A lid socket, 4.0 mm bore and 19 mm deep, must pick up as much as 400 mA from an electrode wire through this pin. Taking the top face of the upper clamping washer (7 mm outside, 3.2 mm bore) as datum, the socket's mouth is 19.5 mm up, an M3 insert 6 mm long starts 1.3 mm down, and the insert's blind well ends 8.8 mm down; potting will cover everything up to 4.2 mm above the datum, and above that the pin meets damp, salty air. The pin also carries a separate contact spring, 13 mm long with 3.2 mm bore end bands 0.2 mm thick, which must float slightly but not slide off, and it must survive 30 N sideways at its tip; 6,000 are needed a year.

Free-cutting brass conducts well and turns cleanly, and gold plating keeps the exposed part from tarnishing. The pin is turned from 6 mm hexagon bar, so the bar's own flats form a 2.5 mm high base for the spanner and for the potting to grip.

The M3 tail is 7 long, with a 2.3 relief under the base. Its thread begins level with the insert and engages 5.7 of its 6.

The shank is 3.9 in diameter and 32 high, which reaches well into the socket without touching its bottom. The 3.2 x 13.4 waist leaves the spring 0.4 of float. The 3.7 head stands just proud of the spring's 3.6 bands, so the socket's rim does not catch them.

Side load gives 30 x 30.3 / 5.8 = 156 MPa where the shank leaves the potting, and 30 x 15.4 / 3.2 = 144 MPa at the foot of the waist. Both are about half of yield. The relief relies on the potting's support.

The model, in build123d:

```python
"""Plug pin. The shank rises from z = 0, on a hexagon base by which it is tightened. The upper washer's top face is at z = -2.5."""

from build123d import *

PLUG_D, PLUG_H, HEAD_D, HEAD_L, HEAD_R = 3.9, 32, 3.7, 2, 1.2
WAIST_D, WAIST_L = 3.2, 13.4
TAIL_D = 3
TAIL_L = 7
RELIEF_D = 2.3
RELIEF_L = 1.3
TAIL_CHAMFER = 0.4
BASE_AF, BASE_H = 6, 2.5

r, neck, tip = PLUG_D / 2, PLUG_H - HEAD_L, -BASE_H - TAIL_L
with BuildPart() as pin:
    with BuildSketch(Plane.XZ) as profile:
        Polygon((0, tip), (TAIL_D / 2 - TAIL_CHAMFER, tip), (TAIL_D / 2, tip + TAIL_CHAMFER), (TAIL_D / 2, -BASE_H - RELIEF_L), (RELIEF_D / 2, -BASE_H - RELIEF_L),
                (RELIEF_D / 2, 0), (r, 0), (r, neck - WAIST_L), (WAIST_D / 2, neck - WAIST_L), (WAIST_D / 2, neck),
                (HEAD_D / 2, neck), (HEAD_D / 2, PLUG_H), (0, PLUG_H), align=None)
        fillet(profile.vertices().group_by(Axis.Y)[-1].sort_by(Axis.X)[-1], HEAD_R)
    revolve(axis=Axis.Z)
    with BuildSketch():
        RegularPolygon(BASE_AF / 2, 6, major_radius=False)
    extrude(amount=-BASE_H)

result = pin.part
```
